A folding blade for a drone rotor that turns clockwise, seen from above. Two make a rotor of 820 mm; 1,200 blades a year.

Datum: the blade's pivot, an upright 8 mm sleeve 41 mm from the rotor's axis. Plastic washers 20 mm across hold the blade from both sides with 7 mm between them. Two upright posts, 7 mm thick, stand 15.1 mm inboard of the pivot and 11.7 to either side. The folded blade must rest on them at about 95 degrees each way.

A rotor lifts 68 N in a hover at 2,700 rpm, and 130 N at most, at about 3,700. Blades get wet, dusty and knocked, and are replaced in the field, so they must be alike in weight.

At 1,200 a year, with every blade alike, I mould it in glass-filled nylon, gated at the eye so that the fibres run along the blade. Nylon takes up water, though: 2% makes a used blade 1.4 g heavier than a dry new one, and at full speed such an odd pair would shake the rotor with 40 N. So blades are matched to 0.1 g, and always replaced in pairs.

The eye is 23 mm across and 7 thick, with an 8.2 mm hole. The neck is 21 mm wide, which sets the fold against the posts, and 6.6 thick, nearly as thick as the eye, so the eye stands only 0.2 to 0.4 mm proud of each face. Even so low a step, if square, would leave a sharp corner where the neck could crack. So the eye is flat only under the washers, and beyond them its faces slope into the neck at 20 degrees. The mould rounds the blunt corner at the foot of the slope to 1 mm. The blade weighs about 70 g; at full speed it pulls with some 2 kN, or 15 MPa in the neck and 20 beside the hole. Thrust bends it as well: 65 N at 230 mm would add nearly 100 MPa if the blade stayed straight. It flexes upward, and the pull then relieves the neck. I estimate 32 MPa in all, to be proved in a spin test.

The blade is widest at 85 mm out: 67 mm seen from above, and 71 along the chord. Pitch falls from 20 degrees there to 7 at the tip, as the speed rises. Most of the edge is 0.9 mm thick, so that the mould fills.

CAD program (CadQuery, mm):

```python
"""Propeller blade CW."""

from math import radians, tan
import cadquery as cq

PROP_R = 410
BLADE_AT = 41
EYE_R = 11.5
EYE_H = 7
EYE_SEAT_R, EYE_RIM_H = 10, 6  # flat under the washers; beyond them the faces slope to this thickness, and so into the neck
NECK_HALF = 10.5
BLADE_SLEEVE_D = 8
BLADE_L, BLADE_DROOP = PROP_R - BLADE_AT, 6
FOIL_POINTS = (0, 0.06, 0.16, 0.3, 0.45, 0.6, 0.75, 0.88, 1)  # shares of the chord
BLADE_ROWS = [  # from the pivot: leading edge, trailing edge, pitch angle, thickness, edge land, camber
    (2, NECK_HALF, -NECK_HALF, 0, EYE_H - 0.4, 6.3, 0),
    (19, NECK_HALF, -NECK_HALF, 0, EYE_H - 0.4, 6.1, 0),
    (36, 13, -19, 10, 6.2, 3, 0.5),
    (58, 17, -37, 18, 5, 1.1, 1.5),
    (85, 19, -48, 20, 4.4, 0.9, 2.2),
    (130, 18, -45, 15, 4.1, 0.9, 2.2),
    (190, 16, -38, 11.5, 3.6, 0.9, 1.8),
    (260, 13, -31, 9, 3, 0.9, 1.4),
    (325, 10, -24, 7.5, 2.4, 0.9, 1),
    (356, 8, -20, 7, 2, 0.9, 0.8),
    (BLADE_L, 7, -4, 7, 1.4, 0.9, 0.3),
]


def turned(profile):
    """A body of revolution about z from corners (radius, height)."""
    return cq.Workplane("XZ").polyline(profile).close().revolve(360, (0, 0, 0), (0, 1, 0))


def between_rows(rows, at):
    """The row at a place between the given ones, on curves that never overshoot them."""
    rates = [[(v - u) / (b[0] - a[0]) for u, v in zip(a, b)] for a, b in zip(rows, rows[1:])]
    slopes = [rates[0], *([2 * p * q / (p + q) if p * q > 0 else 0 for p, q in zip(a, b)] for a, b in zip(rates, rates[1:])), rates[-1]]
    k = min(max(sum(row[0] <= at for row in rows) - 1, 0), len(rows) - 2)
    h = rows[k + 1][0] - rows[k][0]
    t = (at - rows[k][0]) / h
    return [(1 + 2 * t) * (1 - t) ** 2 * a + t * (1 - t) ** 2 * h * p + t * t * (3 - 2 * t) * b + t * t * (t - 1) * h * q for a, b, p, q in zip(rows[k], rows[k + 1], slopes[k], slopes[k + 1])]


def blade_stations(hand, count=31):
    """For each station along a blade: points on its mean line from the leading edge back, each with half the thickness there."""
    first, last = BLADE_ROWS[0][0], BLADE_ROWS[-1][0]
    for k in range(count):
        x, lead, trail, pitch, thick, land, camber = between_rows(BLADE_ROWS, first + (last - first) * k / (count - 1))
        station = []
        for u in FOIL_POINTS:
            y = lead + (trail - lead) * u
            foil = u ** 0.6 * (1 - u) / 0.347  # 1 at the thickest place, three eighths back
            station.append((cq.Vector(x, hand * y, y * tan(radians(pitch)) + camber * (4 * u * (1 - u) - 0.8) - BLADE_DROOP * (x / last) ** 2), (land + (thick - land) * foil) / 2))
        yield station


def make_blade(hand):
    """hand: 1 turns anticlockwise seen from above, -1 clockwise. The neck is almost as thick as the eye, whose rim slopes into it, and thins outward without a step: an estimated 32 MPa at full thrust.

    Blades are paired by weight to 0.1 g, and each rotor is balanced with its blades on.
    """
    sections = []
    for station in blade_stations(hand):
        back, face = ([p + cq.Vector(0, 0, side * half) for p, half in station] for side in (1, -1))
        steps = list(range(len(station)))
        sections.append(cq.Wire.assembleEdges([
            cq.Edge.makeSpline(back, parameters=steps),
            cq.Edge.makeLine(back[-1], face[-1]),
            cq.Edge.makeSpline(face[::-1], parameters=steps),
            cq.Edge.makeLine(face[0], back[0]),
        ]))
    eye, hole, half = EYE_R, BLADE_SLEEVE_D / 2 + 0.1, EYE_H / 2
    seat, rim = EYE_SEAT_R, EYE_RIM_H / 2
    return (
        cq.Workplane(obj=cq.Solid.makeLoft(sections))
        .union(turned([(0, -half), (seat, -half), (eye - 0.1, -rim), (eye, 0), (eye - 0.1, rim), (seat, half), (0, half)]))  # the mould rounds the slope's foot to 1 mm
        .cut(cq.Workplane("XY").cylinder(2 * EYE_H, hole))
    )


result = make_blade(-1)
```
